A cast connector box stands on a milled pad on top of a motor's frame. The joint between them must keep out dust and water jets (IP65) and stand oil mist at about 90 °C.

Sizes from the middle of the box's four screws, with y toward the motor's flange:
- The box's base reaches 23.6 mm to each side, 23.6 mm back and 28.4 mm forward. Its corners have a 2.5 mm radius and its wall is about 1.9 mm thick.
- The pad stands about 0.4 mm out all round.
- Four M3 screws pass inside the wall at x and y = ±19 mm. They are put in from above, after the box is on.
- The joint closes to 0.85 mm.
- The part should stay in place by itself while the box is lowered over its leads.
- 20 000 a year.

Both faces are flat and the closed gap is given, so a flat gasket does it. A cord would need a groove, and the 1.9 mm wall has no room for one. Nitrile suits oil mist at 90 °C. The sheet is 1 mm thick, 0.05 mm of which is an adhesive film, so closing to 0.85 mm squeezes the 0.95 mm of rubber by 16 %.

The strip is 3.8 mm wide. It reaches 0.5 mm outside the box and about 1.4 mm inside the wall, so the narrow wall still lands on rubber if the box or the gasket sits a little off. The opening inside stays large for the leads.

The opening's edge, 20.3 mm from the middle at the sides, would just foul the screws. I turn that to use: four notches of 1.9 mm radius fit round the M3 screws, and show by the tapped holes where the gasket belongs. At those notches 3.2 mm of rubber is left outside the screw.

While the box is lowered the screws are not there yet, so the notches alone would leave the gasket loose. I therefore choose self-adhesive sheet, with an acrylic film that stands 90 °C. The pad is wiped free of oil and the gasket is stuck to it before the box comes, with an even 0.4 mm of pad showing between each notch and its tapped hole. It then stays in place by itself.

A steel-rule die cuts it from sheet.

The part in CadQuery (millimetres):

```python
"""Box gasket."""

import math
import cadquery as cq

HALF = 65  # half the flange's width, and the height of the axis
BOX_TOP = 100
BOX_HALF = 23
BOX_FLARE = 4.8
BOX_SCREW = 19
SEAT_Y = HALF + 0.4  # the milled pad under the box
GASKET_T, GASKET_SET = 1, 0.85  # free and squeezed
BOX_Y = SEAT_Y + GASKET_SET
BOX_H = BOX_TOP - BOX_Y


def tan(degrees):
    return math.tan(math.radians(degrees))


def four(x, y):
    return [(x, y), (-x, y), (-x, -y), (x, -y)]


BOX_SPOTS = four(BOX_SCREW, BOX_SCREW)


def box_outline(half, flare, corner):
    return (
        cq.Sketch()
        .push([(0, flare / 2)])
        .rect(2 * half, 2 * half + flare)
        .reset()
        .vertices()
        .fillet(corner)
    )


def box_half(height):
    """Half the box's width at a height over its base: one degree of draft."""
    return BOX_HALF + (BOX_H - height) * tan(1)


half = box_half(0)
opening = cq.Workplane("XY").placeSketch(box_outline(half - 3.3, BOX_FLARE, 1)).extrude(GASKET_T)
# notches round the screws; it is lined up by them on the tapped holes
notches = cq.Workplane("XY").pushPoints(BOX_SPOTS).circle(1.9).extrude(GASKET_T)
gasket = (
    cq.Workplane("XY")
    .placeSketch(box_outline(half + 0.5, BOX_FLARE, 3))
    .extrude(GASKET_T)  # with the adhesive film, which is on the underside
    .cut(opening)
    .cut(notches)
)

result = gasket
```
